A robot's forearm is carried by a hollow reducer in the elbow. This part joins the two and lets the cables through.

Positions in mm, forward from the reducer's output face.

- Reducer: output 96 across, ten M8 on a 64 circle, 5 mm dowel on the same circle. The elbow's face is at −4.
- Cable tube: 26 diameter, put in from the front; its 48 flange takes three M4 on a 37 circle.
- Forearm: joint face at 192, 144 across, with a spigot of 111.9 by 4. Eight M6 screws on a 96 circle come from its side, with a 6 mm dowel. A raised pad on its near side (−y), 22 long and 36 wide at its foot, with its face 75 from the axis, runs back across the joint to 186.
- The reducer's screws are driven from the front before the forearm is fitted.
- Loads: 1,830 N m bending for a moment, 210 N m twist. Every kilogram burdens the shoulder.
- IP54 at the forearm joint; a zero mark is needed at the elbow.
- 400 a year.

A hollow drum with a floor at one end and a flange at the other does this with little mass. A356 is cast in sand round one core and machined from both ends, which suits 400 a year.

The drum is 144 mm across, like the forearm, with a 7 mm wall. Its section of 98,000 mm³ sees under 20 MPa at 1,830 N m, so casting sets the wall, not strength.

The floor is 11 mm thick under the screw heads and the tube's flange, and at least 13 mm elsewhere. Under the worst bending the most loaded M8 carries 4 × 1,830 / (10 × 0.064) = 11.4 kN. The reducer's flange centres in a recess 3 mm deep.

The front mouth is 84 mm wide, so the M8 heads and their 18 mm spot faces lie inside it and a straight key reaches them. The front flange leaves 16 mm of thread for M6. A 112 H7 recess centres the forearm, with an O-ring groove round it. A vee notch at the rear marks zero.

The model, in CadQuery:

```python
"""Neck. x runs forward along the reducer's axis and z is up; the reducer's output face is at x = 226."""

import cadquery as cq

STOCK = 3  # on cast faces that are machined
LEAD_IN = 0.5
PIN_PRESS = 0.02
GROOVE_W = 2.6
GROOVE_DEPTH = 1.6
CLEAR = {3: 3.4, 4: 4.5, 5: 5.5, 6: 6.6, 8: 9, 10: 11, 12: 13.5, 16: 18}
NOTCH_DEPTH, NOTCH_L = 1.5, 14  # zero marks: a pair across each joint, in line when it stands at zero

J4_OUTPUT = 96
J4_OUTPUT_H = 26
J4_SCREW_R = 32
J4_PIN_D = 5
SEAM_PIN_D = 6
J4_SEAT = 200
NECK_BACK, NECK_FRONT, NECK_D, NECK_WALL = 223, 418, 144, 7
NECK_FLOOR, NECK_SPOT, NECK_FLANGE, NECK_MOUTH, NECK_SPIGOT, NECK_PCD = 237, 18, 20, 84, 112, 96
SPIGOT_X = NECK_FRONT - 4
MARK_AT = (NECK_FRONT + 5, -75, 0)
MARK_W = 22
MARK_H = 36
MARK_RISE = 9
LINER_D = 26
LINER_FLANGE = 48
LINER_PCD = 37
J4_OUTPUT_X = J4_SEAT + J4_OUTPUT_H


def across(x):
    """A workplane square to the neck's axis, looking forward."""
    return cq.Workplane("YZ", origin=(x, 0, 0))


def mark_pad():
    pad = (
        cq.Workplane("XZ", origin=(MARK_AT[0], MARK_AT[1] + MARK_RISE, 0))
        .placeSketch(cq.Sketch().rect(MARK_W, MARK_H).vertices().fillet(5))
        .extrude(MARK_RISE, taper=5)
    )
    return pad.intersect(across(0).rect(200, 200).extrude(NECK_FRONT))


def neck_form():
    """The turned shell, with its seats and their lead-ins, as a profile of (x, radius)."""
    outer, room = NECK_D / 2, NECK_D / 2 - NECK_WALL
    floor, flange = NECK_FLOOR + 2, NECK_FRONT - NECK_FLANGE
    output, liner, spigot = J4_OUTPUT / 2, LINER_D / 2, NECK_SPIGOT / 2
    groove_x = NECK_FRONT - GROOVE_DEPTH
    profile = [
        (NECK_BACK, outer),
        (NECK_FRONT, outer),
        # spigot's seat, with an O-ring's groove round its mouth
        (NECK_FRONT, spigot + GROOVE_W),
        (groove_x, spigot + GROOVE_W),
        (groove_x, spigot + LEAD_IN),
        (groove_x - LEAD_IN, spigot),
        (SPIGOT_X, spigot),
        (SPIGOT_X, NECK_MOUTH / 2),
        # room
        (flange, NECK_MOUTH / 2),
        (flange, room - 10),
        (flange - 10, room),
        (floor + 6, room),
        (floor, room - 6),
        (floor, LINER_FLANGE / 2 + 1),
        (NECK_FLOOR, LINER_FLANGE / 2 + 1),
        # liner's and reducer's seats
        (NECK_FLOOR, liner),
        (J4_OUTPUT_X + LEAD_IN, liner),
        (J4_OUTPUT_X, liner + LEAD_IN),
        (J4_OUTPUT_X, output),
        (NECK_BACK + LEAD_IN, output),
        (NECK_BACK, output + LEAD_IN),
    ]
    return cq.Workplane("XY").polyline(profile).close().revolve(360, (0, 0, 0), (1, 0, 0))


def zero_mark():
    """A notch across the rim of a joint's face."""
    d = NOTCH_DEPTH
    at = (NECK_BACK, NECK_D / 2 + 4 - NOTCH_L, 0)
    vee = cq.Workplane("XZ", origin=at).polyline([(d, 0), (-d, 2 * d), (-d, -2 * d)]).close().extrude(-NOTCH_L)
    end = cq.Workplane("XY", origin=at).polyline([(d, 0), (-d, 2 * d), (-d, 0)]).close().revolve(360, (0, 0, 0), (1, 0, 0))
    return vee.union(end)


floor_depth = NECK_FLOOR - J4_OUTPUT_X + STOCK
flange_depth = SPIGOT_X - NECK_FRONT + NECK_FLANGE + 1

output_holes = across(J4_OUTPUT_X).polarArray(J4_SCREW_R, 0, 360, 10).circle(CLEAR[8] / 2).extrude(floor_depth)
output_pin = across(J4_OUTPUT_X).center(0, J4_SCREW_R).circle((J4_PIN_D - PIN_PRESS) / 2).extrude(floor_depth)
output_spots = across(NECK_FLOOR).polarArray(J4_SCREW_R, 0, 360, 10).circle(NECK_SPOT / 2).extrude(STOCK)
pin_spot = across(NECK_FLOOR).center(0, J4_SCREW_R).circle(NECK_SPOT / 2).extrude(STOCK)

# threads at their major diameter
liner_screws = across(J4_OUTPUT_X).polarArray(LINER_PCD / 2, 0, 360, 3).circle(4 / 2).extrude(floor_depth)
top_screws = across(SPIGOT_X).polarArray(NECK_PCD / 2, 22.5, 360, 8).circle(6 / 2).extrude(-flange_depth)
seam_pin = across(SPIGOT_X).center(NECK_PCD / 2, 0).circle((SEAM_PIN_D - PIN_PRESS) / 2).extrude(-flange_depth)

neck = (
    neck_form()
    .union(mark_pad())
    .cut(output_spots)
    .cut(pin_spot)
    .cut(output_holes)
    .cut(output_pin)
    .cut(zero_mark())
    .cut(liner_screws)
    .cut(top_screws)
    .cut(seam_pin)
)

result = neck
```
